This fitting joins an awning's right arm to its roller and carries the motor. From the arm's pin axis at mid-height, x runs outboard, y toward the wall, z up. The arm's boss is 26 mm across and 51.6 mm high over its bushes, on a 12 mm pin, and swings 68 degrees. The roller's axis is at z = 90; its 14 mm shaft needs a bush of 16 mm outside, and its hub ends at x = 74.7. Covers of 49 mm radius, tapering down to 96 mm below the roller's axis, start at x = 85, their tops tilted 6 degrees to the wall. In their frame, three M5 motor screws sit on a 38 mm radius, 45 degrees behind the top and 75 and 165 in front, seating 22 mm out. Three M4 cover screws sit 32 mm behind the axis: 12 out, level; 12 and 42 out, 53 down. An M8 bumper goes at x = 62, y = 16; a 12 x 10.8 mm cable bushing needs a 2.4 mm panel. Torque 32 N m; outdoors; 4,000 yearly.

So many seats in different planes make this a die casting, in A380, with the pin hole, bush seat, ear faces, bumper hole and threads machined after.

Two ears stand 52 mm apart, which gives the arm's boss 0.4 mm of play. A 6 mm web on the wall side ties them together and carries the bumper.

Above them a 5 mm plate closes the covers' mouth. Its hub reaches 4 mm inboard, so that with a 1 mm bush flange the roller has 0.3 mm of end play each way. Three bosses, 22 mm long, hold the motor; 32 N m on a 38 mm radius puts about 280 N on each. Ribs 7 mm thick take the cover's screws.

A raised lip inside the upper half of the mouth works as a gutter. The plate is thinned to 2.4 mm round the cable bushing, for its barbs. The ears' thick roots are cored, and the ears have 0.7 degrees of draft.

The part in CadQuery (millimetres):

```python
"""Motor bracket, at the awning's right end."""

import math
import cadquery as cq

RELIEF_D = 12
RELIEF_FLATS = 10.8
RELIEF_PANEL = 2.4
RELIEF_ROOM = 16
BLOCK_X = 44
BLOCK_W = 36
BLOCK_R = 30
ARM_H = 66
REACH, OFFSET = 50, 33  # length of the milled gap; half the way from the arm's pin to the pin at the wall, when shut
PIN_D = 12
GAP = 52
EAR_R = 15
THROAT = 21
CUTTER_R = 7
SEAT_X = 18
ROLLER_UP = 90
FLOAT = 4  # the hub's reach inboard of the plate
HEAD_X, BRACKET_T, BRACKET_R, WEB_T, EAR_DRAFT = 85, 5, 49, 6, 0.7
HUB_L = 6  # the motor is the shaft's second bearing on the right
TIP = -6  # covers and motor stand a little more upright than the head pin
MOTOR_X = 22
MOTOR_R = 38
MOTOR_EARS = (-45, 75, 165)
MOTOR_TAP = 12
MOTOR_DRILL = 15
LUG_Z, LUG_T, LUGS = -32, 7, [(12, 0), (12, -53), (42, -53)]
CORD_HOLE = (-37, -35)
SHELL = 2.5
BUMPER_X = BLOCK_X + BLOCK_W / 2
BUMPER_H = 20
BUFFER_D = 30
BUFFER_HOLE = 8.5
SIDES = (1, -1)


def tan(degrees):
    return math.tan(math.radians(degrees))


def cos(degrees):
    return math.cos(math.radians(degrees))


def cover(x=0):
    """Workplane across the roller's axis, tipped with the covers, x outside the bracket's face."""
    return cq.Workplane(cq.Plane((HEAD_X + x, 0, ROLLER_UP), (0, cos(90 + TIP), cos(TIP)), (1, 0, 0)))


def cone(places, r1, r2, height):
    return places.eachpoint(lambda loc: cq.Solid.makeCone(r1, r2, height).moved(loc), True)


def rounded(width, height, radius):
    return cq.Sketch().rect(width, height).vertices().fillet(radius).reset()


def milled_gap(y, half):
    """What the cutter clears between two ears, round a pin at y."""
    return (
        cq.Workplane("XY")
        .box(REACH, 2 * half, GAP)
        .edges("|Y")
        .fillet(CUTTER_R)
        .translate((SEAT_X - REACH / 2, y, 0))
    )


EARS = [(MOTOR_R * cos(a), MOTOR_R * cos(a - 90)) for a in MOTOR_EARS]
BUMPER_AT = (BUMPER_X, 2 * OFFSET - BLOCK_R - BUMPER_H, 0)

root, long = HEAD_X - BRACKET_T, HEAD_X - BRACKET_T + EAR_R
grow, back = root * tan(EAR_DRAFT), BUMPER_AT[1] + (root - BUMPER_X - BUFFER_D / 2) * tan(EAR_DRAFT)

# the channel, drafted from the plate to the ears
bracket = (
    cq.Workplane("YZ", origin=(root, 0, 0))
    .placeSketch(rounded(2 * back, ARM_H - 0.3 + 2 * grow, 3))
    .extrude(-long, taper=EAR_DRAFT)
)
wider = long * tan(EAR_DRAFT)
channel = (
    cq.Workplane("YZ", origin=(root - long, back - WEB_T - 1.5 * back, 0))
    .placeSketch(rounded(3 * back + 2 * wider, GAP - 1 - 2 * grow + 2 * wider, 2 + wider))
    .extrude(long, taper=EAR_DRAFT)
)
plan = (
    cq.Workplane("XY")
    .box(2 * long, 2 * back + 1, 2 * ARM_H)
    .edges("|Z")
    .fillet(EAR_R)
    .translate((long - EAR_R + 1, 0, 0))
)
near = (GAP - 1.1) / 2 - THROAT * tan(EAR_DRAFT)
far = near + wider
throat = (
    cq.Workplane("XZ")
    .polyline([(THROAT, -near), (THROAT, near), (THROAT - long, far), (THROAT - long, -far)])
    .close()
    .extrude(1.5 * back, both=True)
)
bracket = bracket.cut(channel).intersect(plan).cut(throat)

# the plate
outline = (
    cq.Sketch()
    .polygon([(-back - 1, -36), (back + 2, -36), (back + 6, 0), (38, 28), (BRACKET_R - 1, ROLLER_UP - 10),
              (-40, ROLLER_UP - 20), (-28, 36), (-back - 4, 6), (-back - 1, -36)])  # shuts the covers' mouth
    .vertices("<Y")
    .fillet(3)
    .reset()
    .wires()
    .val()
)
face = outline.offset2D(-BRACKET_T * tan(2), "intersection")[0].moved(cq.Location((0, 0, BRACKET_T)))
plate = cq.Solid.makeLoft([outline, face], True).moved(cq.Location(cq.Plane.named("YZ", (root, 0, 0))))
bracket = bracket.union(cq.Workplane(obj=plate)).union(
    cone(cover(-BRACKET_T), BRACKET_R, BRACKET_R - BRACKET_T * tan(2), BRACKET_T)
)

ear_roots = cq.Workplane("YZ", origin=(HEAD_X - 12, 0, 0)).pushPoints(
    [(back - 5.5, z * (ARM_H + GAP - 2) / 4) for z in SIDES]
)
bracket = bracket.cut(cone(ear_roots, 1.7, 2.4, 12))  # cores out the roots of the ears

bracket = bracket.union(cone(cover(), 14, 13.2, HUB_L))
for y in (0, -53):
    lug = (
        cover()
        .center(y, LUG_Z + LUG_T / 2)
        .placeSketch(rounded(13, LUG_T, 1.5))
        .extrude(max(x for x, v in LUGS if v == y) + 7, taper=EAR_DRAFT)
    )
    bracket = bracket.union(lug)

bracket = bracket.union(cone(cover(-BRACKET_T - FLOAT), 13.8, 14, FLOAT))  # with the bush's flange it leaves the roller 0.3 mm of end play

outer, inner = BRACKET_R - SHELL - 1.2, BRACKET_R - SHELL - 4.2
upper_half = cover().center(BRACKET_R, 0).rect(2 * BRACKET_R, 2 * BRACKET_R).extrude(4, taper=3)
gutter = (
    cone(cover(), outer, outer - 4 * tan(3), 4)
    .cut(cone(cover(), inner, inner + 4 * tan(3), 4))
    .intersect(upper_half)
)
bracket = bracket.union(gutter)  # a gutter inside the covers' mouth

bracket = (
    bracket.union(cone(cover().pushPoints(EARS), 5.1, 4.8, MOTOR_X))
    .cut(cover(MOTOR_X).pushPoints(EARS).circle(2.5).extrude(-MOTOR_TAP))
    .cut(cover(MOTOR_X).pushPoints(EARS).circle(2.1).extrude(-MOTOR_DRILL))
)

# the cord's strain relief: a round hole with two flats, and room behind its panel
draft = BRACKET_T * tan(2)
flats = (
    cover()
    .pushPoints([CORD_HOLE])
    .rect(RELIEF_FLATS + 2 * draft, RELIEF_D + 2)
    .extrude(-BRACKET_T, taper=2)
)
relief_hole = cone(
    cover(-BRACKET_T).pushPoints([CORD_HOLE]), RELIEF_D / 2, RELIEF_D / 2 + draft, BRACKET_T
).intersect(flats)
relief_room = cone(
    cover(RELIEF_PANEL - BRACKET_T).pushPoints([CORD_HOLE]),
    RELIEF_ROOM / 2 - 0.3,
    RELIEF_ROOM / 2,
    BRACKET_T - RELIEF_PANEL,
)
bracket = bracket.cut(relief_hole).cut(relief_room)

deep = HUB_L + BRACKET_T + FLOAT
bracket = bracket.cut(cover(HUB_L).circle(8).extrude(-deep))

# pin, gap between the ears, lug holes and bumper hole
lug_holes = (
    cq.Workplane(cq.Plane((HEAD_X, 0, ROLLER_UP), (1, 0, 0), (0, -cos(TIP), cos(90 + TIP))))
    .workplane(offset=LUG_Z)
    .pushPoints(LUGS)
    .circle(2)
    .extrude(LUG_T)
)
result = (
    bracket.cut(cq.Workplane("XY").circle(PIN_D / 2).extrude(ARM_H / 2 + 1, both=True))
    .cut(milled_gap(0, back + 2))
    .cut(lug_holes)
    .cut(cq.Workplane("XZ", origin=BUMPER_AT).circle(BUFFER_HOLE / 2).extrude(WEB_T + 2, both=True))
)
```
